At the waist of a robot figure a level plate joins the frame below to the body above; 300 are needed a year. From the robot's upright axis, with y to the rear, four 20 mm square steel posts meet its underside at (±55, -13) and (±55, 77), and a 30 mm square steel spine rises from (0, 42) with up to 39 N m of forward moment from loaded trays. The hollow trunk stands on top and takes M4 screws from below at (±85, 25) and (0, 113), a speaker bracket needs M4 fixings at (±22, 3), four lugs that carry the dress need M4 fixings from below about 86 mm out, at y near 8 and 45, a connector with a 20 mm barrel sits at (44, 32) and a cable passes at (-44, 32), all inside a dress that leaves 110 mm to each side, 60 in front and 133 behind.

Posts and spine are steel and get welded on, so this is a flat S235 plate, laser-cut with all its holes in one go.

The thickness follows from the spine. Its 39 N m over the 90 mm between front and rear posts makes 433 N, which bends the plate by 17 N m at the spine's front edge, 40 mm from the front posts. Even if only 60 mm of the width takes that, 4 mm gives 108 MPa. Four millimetres also holds nearly six turns of an M4 thread, so speaker bracket and lugs screw straight into the plate.

The outline is 204 x 180 mm with 80 mm corners, centred 38 mm behind the axis. It follows the oval of the dress and supports the trunk's foot.

The trunk's screws pass through 4.5 mm holes. The connector has 20.2 mm, and the cable a 12 mm hole for a grommet. An 8 mm hole under the spine vents the closed tube.

The model, in CadQuery:

```python
"""Waist plate."""

import math
import cadquery as cq

PARTING_Y = 18
SKIRT_ROWS = [
    (5, 250, -252, PARTING_Y, 250, 2.08, 1.92, 0),
    (90, 258, -260, PARTING_Y, 258, 2.08, 1.92, 0),
    (190, 259, -261, PARTING_Y, 259, 2.08, 1.92, 0),
    (380, 245, -250, PARTING_Y, 254, 2.06, 1.94, 0),
    (520, 222, -224, PARTING_Y, 240, 2.02, 1.98, 0),
    (680, 184, -173, PARTING_Y, 213, 2, 2.05, 0),
    (820, 144, -114, PARTING_Y, 173, 2, 2.2, 0),
    (900, 121, -77, PARTING_Y, 146, 2, 2.35, 0),
    (965, 106, -47, PARTING_Y, 124, 2, 2.5, 0),
    (1005, 103, -33, PARTING_Y, 120, 2, 2.55, 0),
    (1060, 109, -28, PARTING_Y, 127, 2, 2.55, 0),
]
SKIRT_WALL = 3.5
LUG, LUG_LEAN, LUG_SCREW, LUGS_Y = (16, 32, 30), 15, 24, (0, 50)  # hang the dress from the waist plate: width, foot, leg
WAIST_Z = 925
WAIST_T = 4
WAIST_GROMMET = 12
WAIST_PLATE = (204, 180, 80)
WAIST_PLATE_Y = 38
WAIST_SCREWS = [(85, 25), (-85, 25), (0, 113)]
WAIST_PLUG_AT = (44, 32)
WAIST_GROMMET_AT = (-44, 32)
SPEAKER_Y = -14
SPEAKER_FOOT = 17
SPINE_Y = 42
SIDES = (1, -1)


def running(steps):
    """The distance from the start to each row."""
    return [sum(steps[:k]) for k in range(len(steps) + 1)]


def even(rows, count, spans):
    """Rows at even steps, on curves that pass through the given ones without overshoot. spans: the distance between two rows."""
    steps = [spans(a, b) for a, b in zip(rows, rows[1:])]
    rates = [[(v - u) / h for u, v in zip(a, b)] for a, b, h in zip(rows, rows[1:], steps)]
    slopes = [rates[0], *([2 * p * q / (p + q) if p * q > 0 else 0 for p, q in zip(a, b)] for a, b in zip(rates, rates[1:])), rates[-1]]
    starts, out = running(steps), []
    for i in range(count):
        s = i * starts[-1] / (count - 1)
        k = max(j for j in range(len(steps)) if starts[j] <= s)
        t, h = (s - starts[k]) / steps[k], steps[k]
        out.append([(1 + 2 * t) * (1 - t) ** 2 * a + t * (1 - t) ** 2 * h * p + t * t * (3 - 2 * t) * b + t * t * (t - 1) * h * q
                    for a, b, p, q in zip(rows[k], rows[k + 1], slopes[k], slopes[k + 1])])
    return out


def upright_rings(rows, count, around):
    """Level rings of points through the rows of an upright shell."""
    rings = []
    for z, half, front, mid, back, full_front, full_back, facet in even(rows, count, lambda a, b: math.hypot(b[0] - a[0], b[1] - a[1])):
        ring = []
        for k in range(around):
            turn = math.tau * (k / around + 3 / 8)
            u, v = math.cos(turn), math.sin(turn)
            n = full_back if v > 0 else full_front
            size = (abs(u) ** n + abs(v) ** n) ** (1 / n)
            size += facet * ((size ** 24 + max(0.74 * abs(u) - 0.58 * v, 0) ** 24) ** (1 / 24) - size)
            ring.append(cq.Vector(half * u / size, mid + (back - mid if v > 0 else mid - front) * v / size, z))
        rings.append(ring)
    return rings


def skin(rings, inset=0.0):
    """The solid through the rings, or through the surface that lies inset within them."""
    last, wires = len(rings) - 1, []
    girth = rings[last // 3]
    spacing = running([(b - a).Length for a, b in zip(girth, girth[1:] + girth[:1])])
    for i, ring in enumerate(rings):
        before, after = rings[max(i - 1, 0)], rings[min(i + 1, last)]
        middle = sum(ring, cq.Vector(0, 0, 0)) * (1 / len(ring))
        normals = [(ring[(j + 1) % len(ring)] - ring[j - 1]).cross(after[j] - before[j]).normalized() for j in range(len(ring))]
        outward = math.copysign(1, sum(n.dot(p - middle) for n, p in zip(normals, ring)))
        points = [p - n * (outward * inset) for p, n in zip(ring, normals)]
        if i in (0, last):  # the two ends stay flat
            level = sum(p.z for p in points) / len(points)
            points = [cq.Vector(p.x, p.y, level) for p in points]
        wires.append(cq.Wire.assembleEdges([cq.Edge.makeSpline(points, periodic=True, parameters=spacing)]))
    return cq.Solid.makeLoft(wires)


def leaves(body, start, direction, reach=200):
    """Where the ray leaves a sculpted body."""
    ray = cq.Edge.makeLine(start - direction * reach, start + direction * reach)
    ends = [v.Center() for v in ray.intersect(body).Vertices()]
    return max(ends, key=lambda p: p.dot(direction))


def outer_face(body):
    return [f for f in body.Faces() if f.geomType() != "PLANE"][0]


def lug_screw(inside, side, y):
    """The screw in a lug with its foot under the waist plate, its leg down the inside of the dress."""
    top = WAIST_Z - WAIST_T
    ray = cq.Vector(side, 0, 0)
    wall = leaves(inside, cq.Vector(0, y, top - LUG[2] / 2), ray)
    normal = outer_face(inside).normalAt(wall)
    normal = normal * math.copysign(1, normal.dot(ray))
    out = cq.Vector(normal.x, normal.y, 0).normalized()
    leg = cq.Plane(wall, cq.Vector(0, 0, 1).cross(out), out).rotated((-LUG_LEAN, 0, 0))

    # the leg moves along its normal until a flat ring lies on the wall
    r = LUG[0] / 2 + 0.3
    ring = [leg.toWorldCoords((r * math.cos(math.radians(a)), r * math.sin(math.radians(a)), 0)) for a in range(0, 360, 30)]
    depth = min((leaves(inside, p, leg.zDir) - leg.origin).dot(leg.zDir) for p in ring)
    seat = leg.origin + leg.zDir * depth
    foot = seat + leg.yDir * ((top - seat.z) / leg.yDir.z)
    screw = foot - out * LUG_SCREW
    return (screw.x, screw.y)


# First the front two, then the rear two.
skirt_inside = skin(upright_rings(SKIRT_ROWS, 30, 24), SKIRT_WALL)
LUG_SCREWS = [lug_screw(skirt_inside, side, y) for y in LUGS_Y for side in SIDES]
SPEAKER_BRACKET_SCREWS = [(side * 22, SPEAKER_Y + SPEAKER_FOOT) for side in SIDES]
width, depth, radius = WAIST_PLATE
t = WAIST_T
holes = [
    (WAIST_SCREWS, 4.5),
    ([WAIST_PLUG_AT], 20.2),
    ([WAIST_GROMMET_AT], WAIST_GROMMET),
    ([(0, SPINE_Y)], 8),
    (SPEAKER_BRACKET_SCREWS + LUG_SCREWS, 4),
]

result = (
    cq.Workplane("XY")
    .box(width, depth, t, centered=(True, True, False))
    .edges("|Z")
    .fillet(radius)
    .translate((0, WAIST_PLATE_Y, 0))
)
for spots, d in holes:
    result = result.cut(cq.Workplane("XY").pushPoints(spots).circle(d / 2).extrude(t))
```
